A robot's cast base is open underneath, and this part closes it against dirt while letting condensed water out. It lies in a round recess in the sole, 302 mm across and 5 mm deep, around a 276 mm opening. Six M4 threads stand in the recess on a 288 mm circle, 60° apart, the first at 30° from the front. Nothing may stand below the sole, because the base is bolted flat to the floor. It carries no more than a cable loop that sags on to it, and it comes off when the cables are serviced. We need 300 a year.

This is a flat lid with almost no load, so it is a laser-cut disc of 1.9 mm steel sheet, powder-coated against the damp under a base. It needs no bend or machining.

The disc is 300 mm across. That leaves 1 mm all round in the recess and a 12 mm wide seat around the opening. Six 4.5 mm holes match the threads, with 6 mm from hole centre to rim.

The thickness follows from the recess. An M4 button head is 2.2 mm high, so sheet and head take 4.1 of the 5 mm and stay 0.9 mm clear of the floor. A 4 mm hole in the middle lets water out and is small enough to keep most dirt from coming in.

CAD program (build123d, mm):

```python
"""Floor cover."""

from functools import cache
from build123d import *

CLEAR = {3: 3.4, 4: 4.5, 5: 5.5, 6: 6.6, 8: 9, 10: 11, 12: 13.5}
THIN = 1.9
WEEP_HOLE = 4
FLOOR_COVER = 300
FLOOR_BOLT_R = 144


@cache
def make_floor_cover():
    with BuildPart() as part:
        with BuildSketch():
            Circle(FLOOR_COVER / 2)
            Circle(WEEP_HOLE / 2, mode=Mode.SUBTRACT)
            with PolarLocations(FLOOR_BOLT_R, 6, 30):
                Circle(CLEAR[4] / 2, mode=Mode.SUBTRACT)
        extrude(amount=THIN)
    return part.part


result = make_floor_cover()
```
